- Seals a side hatch on a robot's forearm against dust. A motor and two oil pipes stick out through the hatch.
- Datum: motor axis; y rearward, z up, mm.
- Land on the casting, 20 wide: its outer edge is the tangent line round circles of radius 144 at (0, 0) and 34 at (170, −84), (170, 172) and (110, 172). The cover stops 1 short of it.
- M5 screws: (−116, 67), (−129, −35), (−67, −116), (23, −132), (115, −119), (186, −102), (194, 44), (190, 186), (104, 195), (10, 151).
- Motor body: 140 square, each corner cut in by about 23. Pipes: 18 across, at (0, ±86).
- The cover is aluminium sheet, 3 thick, and has 1.5 of play round the motor and pipes. The finished gap under it is drawn as 1.2, with no spacers.
- Service opens it now and then; oily hands, 5 to 40 °C.
- 1,000 a year.

Two leaks must be closed: the joint round the land, and the 1.5 mm gaps where the motor and pipes pass through the cover. One flat piece does both if it fills the whole hatch instead of being a narrow ring.

NBR withstands oil, and the shape is cut from sheet with a steel-rule die. Sheet of 1.5 mm in a 1.2 mm gap would be squeezed by a fifth, but solid rubber is too stiff for this cover. It takes at least 0.8 MPa, or 15 N per mm of a joint 19 mm wide. Between the two screws that are 151 mm apart, this would bow even a 60 mm wide strip of the cover by about 2 mm, so the joint would stay loose there. The sheet is therefore soft closed-cell NBR sponge, also 1.5 mm thick, and each screw hole is 9 mm and grips an M5 washer, 10 mm across and 1 mm thick, that stops the cover. This makes the gap 1 mm instead of 1.2, so the cover's designer is asked to set the cover 0.2 mm nearer the land and to add the ten washers to the parts list. Held so, the washers can't drop into the forearm when service opens the hatch. The sponge is then squeezed by a third at the screws, at about 0.05 MPa. The cover bows by only 0.14 mm, which leaves nearly a quarter midway.

The outline matches the cover's, 1 mm inside the edge of the land, and the ten 9 mm holes for the washers leave at least 2.7 mm of sponge to that outline. The openings for motor and pipes are 0.25 mm smaller than those parts all round, so the rubber closes on them. A strip of 7.5 mm remains between the motor and each pipe. The cover lies behind the sheet and supports it where there is no land.

The part in FreeCAD (millimetres):

```python
"""Hatch gasket, drawn flat: x is the brief's y (rearward), y is its z (up), and z = 0 is the face on the land."""

import math
import FreeCAD as App
import Part
from FreeCAD import Vector


def polar(radius, angle, centre=(0, 0)):
    return centre[0] + radius * math.cos(math.radians(angle)), centre[1] + radius * math.sin(math.radians(angle))


def ring(diameter, count, start=0, centre=(0, 0)):
    return [polar(diameter / 2, start + 360 * k / count, centre) for k in range(count)]


MAIN_MOTOR = dict(circle=165, hole=11, body=140)
DRAIN_D = 18
HATCH_RIM = [(0, 0, 124), (170, -84, 14), (170, 172, 14), (110, 172, 14)]
HATCH_LAND = 20
GASKET_SHEET = 1.5  # soft closed-cell NBR sponge, squeezed to 1 at the screws
HATCH_SCREWS = [*(polar(134, a) for a in (150, 195, 240, 280)), (115, -119), (186, -102), (194, 44), (190, 186), (104, 195), (10, 151)]
BELL_OIL_PORTS = ring(172, 2, 90)  # filler and drain of axis 3, piped out through the hatch


def tangents(rim, grow=0):
    """The straight stretches of a rim, each from one circle to the next."""
    lines = []
    for (u0, v0, r0), (u1, v1, r1) in zip(rim, rim[1:] + rim[:1]):
        out = math.degrees(math.atan2(v1 - v0, u1 - u0) - math.acos((r0 - r1) / math.hypot(u1 - u0, v1 - v0)))
        lines.append((polar(r0 + grow, out, (u0, v0)), polar(r1 + grow, out, (u1, v1))))
    return lines


def outline(rim, grow=0):
    if len(rim) == 1:
        u, v, r = rim[0]
        return Part.Face(Part.Wire(Part.makeCircle(r + grow, Vector(u, v, 0))))
    lines = [(Vector(*start, 0), Vector(*end, 0)) for start, end in tangents(rim, grow)]
    edges = []
    for (start, end), (following, _), (u, v, r) in zip(lines, lines[1:] + lines[:1], rim[1:] + rim[:1]):
        centre = Vector(u, v, 0)
        towards = (end + following) * 0.5 - centre
        middle = centre + towards * (abs(r + grow) / towards.Length)
        edges += [Part.LineSegment(start, end).toShape(), Part.Arc(end, middle, following).toShape()]
    return Part.Face(Part.Wire(edges))


def motor_notch(motor):
    return motor["body"] / 2 - motor["circle"] * math.sqrt(0.125) + motor["hole"]


def motor_rim(motor):
    """The rim of a motor's body, with its cleared corners."""
    side, notch = motor["body"] / 2, motor_notch(motor)
    corner = [(side - 1, side - notch - 1, 1), (side - 2 * notch / 3, side - 2 * notch / 3, -notch / 3), (side - notch - 1, side - 1, 1)]
    return [(a * p, b * q, r) for a, b in ((1, 1), (-1, 1), (-1, -1), (1, -1)) for p, q, r in corner[::a * b]]


def hatch_openings(play):
    return [outline(rim, play) for rim in (motor_rim(MAIN_MOTOR), *([(*at, DRAIN_D / 2)] for at in BELL_OIL_PORTS))]


rim = [(u, v, r + HATCH_LAND) for u, v, r in HATCH_RIM]
screws = HATCH_SCREWS
hole = 9  # grips an M5 washer, 10 across and 1 thick, that stops the cover
thickness = GASKET_SHEET
grow = -1
opening = hatch_openings(-0.25)

sheet = outline(rim, grow).extrude(Vector(0, 0, thickness))
cutters = [Part.makeCylinder(hole / 2, thickness, Vector(u, v, 0)) for u, v in screws]
cutters += [face.extrude(Vector(0, 0, thickness)) for face in opening]

result = sheet.cut(cutters)
Part.show(result)
```
